Fingers must be kept out of a toothed belt that runs on the outside of a robot arm's shoulder, 40 arms a year, indoors and in view of visitors. Taking the joint's axis as origin on the cheek's flat rim, the rim's outline is drawn taut round four circles: radius 65 at (0, 0), 52 at (-44, 1), 20 at (-76, -141) and 20 at (6, -141), in mm, as seen from the cheek's inner side. Eight M3 threads, 9 mm deep, lie on a line 5 mm inside that outline; the pulleys, 45 mm across at the origin and 42 at (-32, -100), stand 12 mm proud of the rim with their screws. The cover turns with the shoulder, bears no load but a knock, and comes off whenever the belt is serviced.

A domed shell with eight screw bosses would normally be moulded, but 40 a year do not pay for a mould. Sintered PA12 needs none. The cover is painted with the arm.

The shell follows the rim exactly and swells to a flat crown 24 mm out, so the pulleys' screws run nearly 10 mm clear of its inside. The wall is 2.5 mm.

Each screw passes a 9.5 mm boss and bears 4 mm above the rim, so an M3 x 10 has 6 mm of thread in the cheek. Its head sits in a 6.2 mm pocket. The screws lie only 5 mm from the edge while the dome leans inward, so a round pocket would cut the wall to a feather edge higher up. I open each pocket outward before that happens.

The model, in FreeCAD:

```python
"""Shoulder belt cover. The brief's origin, on the joint's axis at the rim, lies here at x = 50, y = 80, z = 345. The brief's
coordinates run along x and z, and the cover swells toward +y."""

import math
import FreeCAD as App
import Part
from FreeCAD import Vector

SHOULDER_OUT, SHOULDER_UP = 50, 345
COVER_WALL = 2.5
J2_AT = (SHOULDER_OUT, SHOULDER_UP)
SHOULDER_CHEEK = [(*J2_AT, 65), (6, 346, 52), (-26, 204, 20), (56, 204, 20)]
SHOULDER_CROWN = [(44, 345, 40), (-2, 352, 34), (-10, 236, 10), (40, 236, 10)]
SHOULDER_SEAM, SHOULDER_SIDES = 80, {-1: 117, 1: 104}
SHOULDER_SCREWS = (0.045, 0.17, 0.30, 0.43, 0.56, 0.715, 0.80, 0.92)
CLEAR = {2.5: 2.9, 3: 3.4, 4: 4.5, 5: 5.5, 6: 6.6, 8: 9, 10: 11}
Y = Vector(0, 1, 0)


def polar(radius, angle, at, level):
    """The point at an angle round (x, z), on the plane y = level."""
    return Vector(at[0] + radius * math.cos(math.radians(angle)), level, at[1] + radius * math.sin(math.radians(angle)))


def hull(circles, inset=0, level=0):
    """The outline drawn taut round circles (x, z, radius), which are listed anticlockwise."""
    def tangent(a, b):
        return math.degrees(math.atan2(b[1] - a[1], b[0] - a[0]) - math.acos((a[2] - b[2]) / math.dist(a[:2], b[:2])))
    edges = []
    for k, c in enumerate(circles):
        before, after, r = circles[k - 1], circles[(k + 1) % len(circles)], c[2] - inset
        start, end = tangent(before, c), tangent(c, after)
        edges.append(Part.Arc(*(polar(r, start + (end - start) % 360 * f, c, level) for f in (0, 0.5, 1))).toShape())
        edges.append(Part.LineSegment(polar(r, end, c, level), polar(after[2] - inset, end, after, level)).toShape())
    return Part.Wire(edges)


def rod(d, a, b, spot):
    """A cylinder along y, from level a to level b."""
    return Part.makeCylinder(d / 2, b - a, spot + Y * a, Y)


def rim_spots(cheek, fractions, inset=5):
    """Whole-millimetre points at fractions of the way round the inset rim."""
    rim = hull(cheek, inset)
    spots = []
    for f in fractions:
        along = f * rim.Length
        for edge in rim.Edges:
            if along <= edge.Length:
                p = edge.valueAt(edge.getParameterByLength(along))
                spots.append(Vector(round(p.x), 0, round(p.z)))
                break
            along -= edge.Length
    return spots


def dome(cheek, crown, seam, top, wall=0):
    """A cheek cover's solid, which swells from its seam to a flat crown."""
    sections = []
    for angle in (0, 18, 36, 54, 72, 90):
        rise = math.sin(math.radians(angle)) ** 0.9
        shrink = 1 - math.cos(math.radians(angle)) ** 0.9 if angle < 90 else 1
        circles = [tuple(a + (b - a) * shrink for a, b in zip(c, d)) for c, d in zip(cheek, crown)]
        sections.append(hull(circles, wall, seam + (top - wall - seam) * rise))
    return Part.makeLoft(sections, True, False, False, 8)


cheek = SHOULDER_CHEEK
crown = SHOULDER_CROWN
seam = SHOULDER_SEAM
top = SHOULDER_SIDES[1]
screws = SHOULDER_SCREWS

spots = rim_spots(cheek, screws)
rim = hull(cheek)
rim_points = [rim.distToShape(Part.Vertex(spot))[1][0][0] for spot in spots]

room = dome(cheek, crown, seam, top, COVER_WALL)
for spot, edge in zip(spots, rim_points):
    # the post's seam line is turned into the wall, so that its visible side is one face
    out = edge - spot
    post = rod(9.5, seam, top, spot)
    room = room.cut(post.rotated(spot, Y, -math.degrees(math.atan2(out.z, out.x))))

cover = dome(cheek, crown, seam, top).cut(room)
for spot in spots:
    cover = cover.cut(rod(CLEAR[3], seam, top, spot))
    cover = cover.cut(rod(6.2, seam + 4, top, spot))

for spot, edge in zip(spots, rim_points):  # a screw's pocket opens outward before its wall runs out to a feather edge
    shrink = 0.8 / hull(crown).distToShape(Part.Vertex(edge))[0]
    lip = max(4, (top - seam) * math.sqrt(2 * shrink))
    out = edge - spot
    across = Vector(-out.z, 0, out.x) * (6.2 / 2 / out.Length)
    start = spot + Y * (seam + lip)
    end = start + out * 2
    outline = Part.makePolygon([start - across, end - across, end + across, start + across, start - across])
    cover = cover.cut(Part.Face(outline).extrude(Y * (top - seam - lip)))

result = cover
Part.show(result)
```
